A resolver's stator, the position sensor of a servo motor, is turned by hand to its electrical zero and then has to stay there. Three of these clamps hold it. Radii count from the motor's axis.
- The stator has a ledge between radii of 17 and 18.4 mm; above the ledge its body continues at 17 mm.
- Three M3 screws with spring washers stand at a radius of 21.5 mm, each in a boss about 7.5 mm across.
- The ledge stands 0.2 mm higher than the bosses, so that the screws always press on it.
- Vibration, up to 100 °C, no corrosion near the sensor.
- A fitter sets them in a deep, narrow space, one-handed.
- 30,000 a year.

One-handed fitting in a narrow space decides the shape: a plain round ring works at any angle and either way up, where a shaped claw would have to be aimed.

Its diameter is 8.6 mm, so from the screw it reaches in to a radius of 17.2 mm. It covers 1.2 mm of the ledge and stays 0.2 mm clear of the body above. The hole is 3.2 mm, close on the M3 screw, to keep that overlap from wandering.

The ledge stands 0.2 mm above the boss, so the ring tips by about 1.7° until its far side bears on the boss. The screw then presses on both. That bends the ring across its hole, so it is stamped from hard 301 stainless, 1.2 mm thick, which is springy and doesn't rust.

It springs back without a set only if the screws are tightened to no more than 0.4 Nm. Each then pulls with about 670 N, between supports 3.1 and 3.75 mm from its axis. With that force taken at the middle, the 5.4 mm of metal beside the hole sees about 870 MPa, and hard 301 yields at about 960. At an M3 screw's usual 1.2 Nm the stress would be three times as high, and the ring would stay bent. At 0.4 Nm each clamp still presses on the ledge with about 370 N, ample for a stator of 48 g.

CAD program (FreeCAD, mm):

```python
"""Resolver clamp."""

import FreeCAD as App
import Part
from FreeCAD import Vector

CLEAR_M3 = 3.4
CLAMP_D = 8.6
CLAMP_T = 1.21


# Its toe bears on the resolver's step, and it tips until its heel bears on the boss. Drawn level
clamp = Part.makeCylinder(CLAMP_D / 2, CLAMP_T)
clamp = clamp.cut(Part.makeCylinder((CLEAR_M3 - 0.2) / 2, CLAMP_T + 2, Vector(0, 0, -1)))

result = clamp
Part.show(result)
```
